Upright main member on each side of a robot chassis, 1,000 a year. Left side given; the right mirrors it. x is forward from the drive axle, y from the centreline, z from the floor.

- Stands on a steel plate at z = 40, between a battery (side at y = 85, up to z = 200) and a suspension block (inner face y = 96).
- Two deck posts, 25 diameter, stand at (±170, 104) on z = 209. Each presses with up to 1,050 N and is held by an M8 screw from below.
- An electronics plate lies on z = 209, with M5 screws at x = 0 and ±280, y = 116.
- A 20 mm shaft passes at x = 140, z = 64. A damper stub sits at x = 220, z = 183; its lower screw is reached through the rib at x = 305, z = 121.
- Motor cables cross near x = 160, z = 140. On the right a 35 mm grommet sits at x = 50, z = 175.
- Cable clips are screwed to the outer face: by M4 and a nut at x = 100, z = 146, and by M5 into threads in the rib at x = -100, z = 191, on the right also at x = -240.
- Panel controls need the space beyond x = ±295 above z = 177.

The rib has to carry posts that stand beside it, so I fold it from one 3 mm S235 sheet: a web from y = 88 to 91 and a flange outward to y = 130, under the posts.

A post puts 1,050 N at 13 mm from the web. Over about 51 mm of flange that is 13.7 N m / 76 mm³ = 180 MPa, against a yield of 235.

The web is 678 mm long and 169 high, and its lower edge is welded to the plate. Holes and windows repeat at plus and minus x, so one part turned end for end serves both sides. The shaft hole is 24 mm and never touches the shaft. The 60 x 80 windows pass the motor cables; others save weight.

Both upper ends are cut away beyond x = 295 for the controls. Self-clinching M5 nuts go into 6.4 mm holes, drilled after the fold so that the flange's pattern is true.

The part in build123d (millimetres):

```python
"""Side rib."""

from build123d import *

WIDTH = 500
PIVOT_X = 140
PIVOT_Z = 64
PIVOT_D = 20
BEAM_T = 12
DAMPER_X = 305
DAMPER_LENGTH = 105
DAMPER_SLOPE = 36
DAMPER_ACCESS = 16
FLOOR_Z = 36
FLOOR_T = 4
FLOOR_TOP = FLOOR_Z + FLOOR_T
RIB_Y, RIB_T, RIB_TOP, RIB_FLANGE, RIB_END = 88, 3, 209, 130, 339
RIB_WINDOWS = [((88, 80, 8), RIB_END, 217), ((150, 80, 15), 0, 97), ((60, 80, 15), 160, 140), ((64, 40, 15), 260, 146), ((80, 44, 15), 264, 82)]  # size, x each way, z: behind the buttons, then for cables and to save weight
CASTER_H = 115
RIB_NUT_HOLE = 6.4
CLIP_X = 100
CLIP_Z = 135
CLIP_REACH = 11
HARNESS_X = (-240, -100)
HARNESS_Z = 175
HARNESS_REACH = 16
HARNESS_WAY_X = 50
UPPER_SCREWS = [(x, s * 116) for x in (280, 0, -280) for s in (1, -1)]
POST_X = 170
POST_Y = 104
POSTS = [(sx * POST_X, sy * POST_Y) for sx in (1, -1) for sy in (1, -1)]
RISER_D = 35
SIDES = (1, -1)  # left, right


def folded(points, thickness):
    """The section of a sheet bent at a radius of one thickness: the points lie on one face, the metal to their left."""
    spots = [Vector(*p) for p in points]
    ways = [(b - a).normalized() for a, b in zip(spots, spots[1:])]
    lefts = [Vector(-w.Y, w.X) for w in ways]
    others = [p + (a + b) * (thickness / (1 + a.dot(b))) for p, a, b in zip(spots, [lefts[0], *lefts], [*lefts, lefts[-1]])]
    with BuildSketch(mode=Mode.PRIVATE) as section:
        Polygon(*spots, *others[::-1], align=None)
        for near, far, a, b in zip(spots[1:], others[1:], ways, ways[1:]):
            outer, inner = (near, far) if a.cross(b).Z > 0 else (far, near)
            fillet(section.vertices().sort_by_distance(inner)[0], thickness)
            fillet(section.vertices().sort_by_distance(outer)[0], 2 * thickness)
    return section.sketch


def corners(x, y):
    return [(sx * x, sy * y) for sx in SIDES for sy in SIDES]


def pattern(centre, pitch):
    """Four holes about a centre, or two if one pitch is 0."""
    return sorted({(centre[0] + x, centre[1] + y) for x, y in corners(pitch[0] / 2, pitch[1] / 2)})


DAMPER_WAY = Vector(1, 0, 0).rotate(Axis.Y, DAMPER_SLOPE)  # from the damper's stub down to its lower screw
DAMPER_FOOT = Vector(DAMPER_X, 0, CASTER_H + BEAM_T / 2)
DAMPER_TOP = DAMPER_FOOT - DAMPER_WAY * DAMPER_LENGTH
HARNESS_SCREWS = [(s * x, HARNESS_Z + HARNESS_REACH) for s in SIDES for x in HARNESS_X]

with BuildPart() as rib:
    with BuildSketch(Plane.YZ):
        add(folded([(RIB_FLANGE, RIB_TOP), (RIB_Y, RIB_TOP), (RIB_Y, FLOOR_TOP)], RIB_T))
    extrude(amount=RIB_END, both=True)
    with BuildSketch(Plane.XZ):
        for size, x, z in RIB_WINDOWS:
            with Locations(*pattern((0, z), (2 * x, 0))):
                RectangleRounded(*size)
        for d, x, z in ((4.5, CLIP_X, CLIP_Z + CLIP_REACH), (PIVOT_D + 4, PIVOT_X, PIVOT_Z), (RISER_D, HARNESS_WAY_X, HARNESS_Z), (DAMPER_ACCESS, DAMPER_FOOT.X, DAMPER_FOOT.Z),
                        (6.6, DAMPER_TOP.X, DAMPER_TOP.Z)):  # the last takes the jig's pin for the damper's boss
            with Locations(*pattern((0, z), (2 * x, 0))):
                Circle(d / 2)
        with Locations(*HARNESS_SCREWS):
            Circle(2.5)
    extrude(amount=-WIDTH, mode=Mode.SUBTRACT)
    for d, holes in ((9, POSTS), (RIB_NUT_HOLE, UPPER_SCREWS)):
        with Locations(*[(x, y, RIB_TOP) for x, y in holes if y > 0]):
            Hole(d / 2, RIB_T)

result = rib.part
```
